- 600 a year, for a 440 kg machine that rolls on four swivel castors.
- Job: carries one castor under the corner of a welded tube frame.
- Datum: the castor's swivel axis, with x outward and y away from the nearest cross tube.
- Castor: top plate 80 x 70 and 4 thick, holes of 9 on a 60 x 50 pattern, 60 along x. It is held from below by M8 x 16 bolts with 2.5 mm lock washers.
- Frame above, with its undersides level: a side tube from x = 44 to 104, and a cross tube from y = -58 to 2. Their walls are 3 thick and must not be drilled.
- Load: 2,160 N when the machine rocks on two opposite castors. The wheel trails the axis by 25 in any direction.
- Dry floors indoors.

The cross tube covers two of the four holes, so the threads have to be in the pad itself. An M8 x 16 bolt passes 6.5 mm of washer and castor plate, which leaves 9.5 mm. A pad 10 mm thick uses all of that and keeps the bolt's tip off the tube.

The pad is S235, 150 x 80 mm, laser-cut, then drilled and tapped. Its middle lies 20 mm outward of the swivel axis, so it laps 51 mm under the side tube and 42 mm under the cross tube and can be welded to both. The holes are therefore off-centre by the same 20 mm.

The wheel can trail to 23 mm beyond the cross tube's edge. There 2,160 x 23 over 99 x 10² / 6 is 30 MPa, so the thread sets the thickness and not the load. The corners have a 5 mm radius.

CAD program (FreeCAD, mm):

```python
"""Castor pad, drawn about the middle of its underside; the castor's swivel axis stands at x = -20."""

import FreeCAD as App
import Part
from FreeCAD import Vector

CASTOR_HOLES = (60, 50)
PAD_T = 10
CASTOR_PAD = (150, 80)
CASTOR_OFFSET = 20
SIDES = (-1, 1)
M8 = 8


def plate(length, width, thick, holes=(), d=0, corner=0):
    """A flat piece on z = 0, with holes of diameter d."""
    piece = Part.makeBox(length, width, thick, Vector(-length / 2, -width / 2, 0))
    if corner:
        upright = [e for e in piece.Edges if e.BoundBox.ZLength > thick / 2]
        piece = piece.makeFillet(corner, upright)
    if holes:
        piece = piece.cut([Part.makeCylinder(d / 2, thick + 2, Vector(x, y, -1)) for x, y in holes])
    return piece


def grid(dx, dy, x=0, y=0):
    return [(x + i * dx / 2, y + j * dy / 2) for i in SIDES for j in SIDES]


result = plate(*CASTOR_PAD, PAD_T, grid(*CASTOR_HOLES, x=-CASTOR_OFFSET), M8, corner=5)
Part.show(result)
```
